We need 5,000 output bodies a year for a greased robot reducer; each turns a link through fifteen M10 screws on 150 mm, in three groups of five at 14.5° pitch, and a 6 mm dowel at radius 63 on one group's centreline. Below the output face, three 58 mm gears at radius 42, midway between groups, run at 8.5–17.5 mm round a pinion; a 167 mm seal lip runs within 14.5–23.5; a 140 mm bearing ring fills 23.5–39.5; four 38 mm bearing cups, central and on the gear axes, push outwards at 24; two discs orbit by 1.5 mm at 39.5–68.5, their three windows, behind the groups, rounded 12.5 mm about points at radius 38 and at radius 53, ±14°. An end plate meets it at 69.5 through those windows, with M10 screws at radius 53, ±10°, and 10 mm dowels at radius 38, and brings 862 N m.

Torque has to cross the discs through their windows, so three posts are cast in one with the body, in ductile iron. That saves a joint at their roots.

Each post repeats the window's outline with 9.5 mm rounding in place of 12.5. After the 1.5 mm orbit, 1.5 mm of clearance remains. The posts are milled where the discs pass; their wider feet stay as cast.

The gear pocket is 19 mm deep. Its three lobes of 34 mm radius leave 5 mm round the gears and 5.6 mm of iron to the nearest M10 thread. Below it, a 17.5 mm web holds the four cups, and circlips in its bores take their outward push. The grooves of centre and outer bores leave only 2 mm between them, the thinnest wall.

Bores, bearing seat and seal track are ground with the end plate screwed and dowelled on, so the shaft bores line up through both.

The model, in CadQuery:

```python
"""Carrier. Heights count up from the end plate's outer face; the output face, from which the brief counts down, lies at 90."""

import math
import cadquery as cq

EDGE = 0.5  # usual chamfer
DEBURR = 0.3  # light chamfer
THROW = 1.5
MID_Z = 36  # plane between the discs
PACK = 29  # room for both discs
PACK_FRONT_Z = MID_Z + PACK / 2
WINDOW_CORNER = 12.5
MAIN_BORE = 140
MAIN_W = 16  # inner ring
MAIN_SEAT_D = MAIN_BORE + 0.02  # k5
TRACK_D = 167
FACE_Z = 90
SHOULDER_Z = PACK_FRONT_Z + MAIN_W
WEB_Z = 53.5  # inner face
POCKET_Z = 71
POCKET_R = 52.5
POCKET_FILLET = 2
LOBE_R = 34
CRANKS = 3
CRANK_R = 42
CRANK_ANGLES = [90 + 360 / CRANKS * k for k in range(CRANKS)]
POST_ANGLES = [a - 180 / CRANKS for a in CRANK_ANGLES]
OUTPUT_R = 75  # output face: 15 x M10 on 150, and a 6 H7 dowel hole
OUTPUT_PITCH = 14.5
OUTPUT_GROUP = 5
OUTPUT_THREAD = 10
OUTPUT_MOUTH = 0.8
OUTPUT_THREAD_DEPTH = 15
OUTPUT_DRILL_DEPTH = 19
LOCATOR_R = 63
LOCATOR_D = 6
LOCATOR_DRILL_D = 5.8
LOCATOR_DEPTH = 10
POST_CORNER = WINDOW_CORNER - THROW - 1.5  # milled all round; the discs pass at 1.5
POST_SPREAD = 14
POST_FILLET = 1.5
FOOT_Z = PACK_FRONT_Z + POST_FILLET  # beyond the discs the posts stay as cast
FOOT_CORNER = 12.5
FOOT_DRAFT = 1.5
FOOT_FILLET = 3
PLATE_T = 20.5
SCREW_R = 53
SCREW_SPREAD = 10
SCREW_D = 10  # class 12.9, tightened to 40 kN
SCREW_THREAD_DEPTH = 19
SCREW_DRILL_DEPTH = 24
DOWEL_R = 38
DOWEL_HOLE_D = 9.99  # 10 M7, reamed through plate and post together: never loose on m6, and an M6 screw draws the dowel with about 9.5 kN
DOWEL_DRILL_D = 9.8
DOWEL_DEPTH = 18  # in the post
TAPER_OD = 38
TAPER_T = 14
CUP_SEAT_D = TAPER_OD  # K6, a push fit: the cups slide up to their circlips under the preload
BORE_CLIP_T = 1.5  # DIN 472 38 x 1.5
BORE_GROOVE_D = 40
BORE_GROOVE_W = 1.6
WASHER_T = 1.5
FRONT_CUP_Z = PACK_FRONT_Z + WASHER_T + TAPER_T
TAP_DRILL = {5: 4.2, 6: 5, 8: 6.8, 10: 8.5}
DRILL_POINT = 140


def polar(radius, angle):
    return radius * math.cos(math.radians(angle)), radius * math.sin(math.radians(angle))


CRANK_SPOTS = [polar(CRANK_R, a) for a in CRANK_ANGLES]
BEARING_SPOTS = [*CRANK_SPOTS, (0, 0)]
SCREW_SPOTS = [polar(SCREW_R, a + side * SCREW_SPREAD) for a in POST_ANGLES for side in (-1, 1)]
DOWEL_SPOTS = [polar(DOWEL_R, a) for a in POST_ANGLES]
OUTPUT_SPOTS = [polar(OUTPUT_R, a + (k - OUTPUT_GROUP // 2) * OUTPUT_PITCH) for a in POST_ANGLES for k in range(OUTPUT_GROUP)]
LOCATOR_SPOT = polar(LOCATOR_R, POST_ANGLES[0])


def turned(*points):
    """Round piece, from the (diameter, height) corners of its half section."""
    return cq.Workplane("XZ").polyline([(d / 2, z) for d, z in points]).close().revolve(360, (0, 0), (0, 1))


def blind_hole(d, depth, drill_d, drill_depth, mouth, way):
    """Tapped or reamed hole with its drill point and countersink, from z = 0 upward (way 1) or downward (-1)."""
    point = drill_d / 2 / math.tan(math.radians(DRILL_POINT / 2))
    corners = [(0, 0), (d + 2 * mouth, 0), (d, mouth), (d, depth), (drill_d, depth), (drill_d, drill_depth), (0, drill_depth + point)]
    return turned(*[(across, way * z) for across, z in dict.fromkeys(corners)])


def countersink(d, mouth, way):
    return turned((0, 0), (d + 2 * mouth, 0), (d, way * mouth), (0, way * mouth))


def at_spots(tool, spots, z=0):
    """Copies of a tool at the spots, raised to that height."""
    return cq.Workplane("XY", origin=(0, 0, z)).pushPoints(spots).eachpoint(lambda loc: tool.val().moved(loc))


def post_outline(corner, z):
    """Rounded triangle of a carrier post or of its window in the disc, on +x."""
    return (
        cq.Workplane("XY", origin=(0, 0, z))
        .moveTo(*polar(SCREW_R, -POST_SPREAD))
        .threePointArc((SCREW_R, 0), polar(SCREW_R, POST_SPREAD))
        .lineTo(DOWEL_R, 0)
        .close()
        .offset2D(corner)
    )


def with_posts(body, corner, z, end_z, draft=0):
    """The body with three posts from one height down to another."""
    post = post_outline(corner, z).extrude(end_z - z, taper=draft)
    for angle in POST_ANGLES:
        body = body.union(post.rotate((0, 0, 0), (0, 0, 1), angle))
    return body


def post_roots(body, z):
    """The edges in which the posts meet the faces at that height."""
    faces = [face for face in body.faces("|Z").vals() if abs(face.Center().z - z) < 0.01]
    return body.newObject([edge for face in faces for wire in face.innerWires() for edge in wire.Edges()])


def carrier_with_posts(body, post_end_z):
    """A round body with the three posts under its inner face, as they are cast."""
    carrier = with_posts(body, FOOT_CORNER, WEB_Z, post_end_z, FOOT_DRAFT)
    return post_roots(carrier, WEB_Z).fillet(FOOT_FILLET)


def bearing_bore(z0, z1, groove_z):
    """Seat of a taper bearing's cup through a wall, with its circlip groove and lead-ins."""
    return turned((0, z0), (CUP_SEAT_D + 2 * EDGE, z0), (CUP_SEAT_D, z0 + EDGE), (CUP_SEAT_D, groove_z), (BORE_GROOVE_D, groove_z),
                  (BORE_GROOVE_D, groove_z + BORE_GROOVE_W), (CUP_SEAT_D, groove_z + BORE_GROOVE_W), (CUP_SEAT_D, z1 - EDGE),
                  (CUP_SEAT_D + 2 * EDGE, z1), (0, z1))


body = turned((0, WEB_Z), (MAIN_SEAT_D - 2 * EDGE, WEB_Z), (MAIN_SEAT_D, WEB_Z + EDGE), (MAIN_SEAT_D, SHOULDER_Z),
              (TRACK_D, SHOULDER_Z), (TRACK_D, FACE_Z - 2), (TRACK_D - 2, FACE_Z), (0, FACE_Z))
carrier = carrier_with_posts(body, PLATE_T)
carrier = carrier.cut(cq.Workplane("XY").circle(TRACK_D).extrude(FOOT_Z))
carrier = with_posts(carrier, POST_CORNER, FOOT_Z, PLATE_T)
carrier = post_roots(carrier, FOOT_Z).fillet(POST_FILLET)

pocket = (
    cq.Workplane("XZ")
    .moveTo(0, POCKET_Z)
    .lineTo(POCKET_R - POCKET_FILLET, POCKET_Z)
    .tangentArcPoint((POCKET_R, POCKET_Z + POCKET_FILLET), relative=False)
    .lineTo(POCKET_R, FACE_Z - 1)
    .lineTo(POCKET_R + 1, FACE_Z)
    .lineTo(0, FACE_Z)
    .close()
    .revolve(360, (0, 0), (0, 1))
)
carrier = carrier.cut(pocket)
lobes = cq.Workplane("XY", origin=(0, 0, POCKET_Z)).pushPoints(CRANK_SPOTS).circle(LOBE_R).extrude(FACE_Z - POCKET_Z)
carrier = carrier.cut(lobes)
lobe_rim = countersink(2 * LOBE_R, DEBURR, -1)
carrier = carrier.cut(at_spots(lobe_rim, CRANK_SPOTS, FACE_Z))

bore = bearing_bore(WEB_Z, POCKET_Z, FRONT_CUP_Z - BORE_GROOVE_W + BORE_CLIP_T)
carrier = carrier.cut(at_spots(bore, BEARING_SPOTS))

output_hole = blind_hole(OUTPUT_THREAD, OUTPUT_THREAD_DEPTH, TAP_DRILL[OUTPUT_THREAD], OUTPUT_DRILL_DEPTH, OUTPUT_MOUTH, -1)
carrier = carrier.cut(at_spots(output_hole, OUTPUT_SPOTS, FACE_Z))
locator_hole = blind_hole(LOCATOR_D, LOCATOR_DEPTH, LOCATOR_DRILL_D, LOCATOR_DEPTH + 1, DEBURR, -1)
carrier = carrier.cut(at_spots(locator_hole, [LOCATOR_SPOT], FACE_Z))
screw_hole = blind_hole(SCREW_D, SCREW_THREAD_DEPTH, TAP_DRILL[SCREW_D], SCREW_DRILL_DEPTH, EDGE, 1)
carrier = carrier.cut(at_spots(screw_hole, SCREW_SPOTS, PLATE_T))
dowel_hole = blind_hole(DOWEL_HOLE_D, DOWEL_DEPTH, DOWEL_DRILL_D, DOWEL_DEPTH, EDGE, 1)
carrier = carrier.cut(at_spots(dowel_hole, DOWEL_SPOTS, PLATE_T))

result = carrier
```
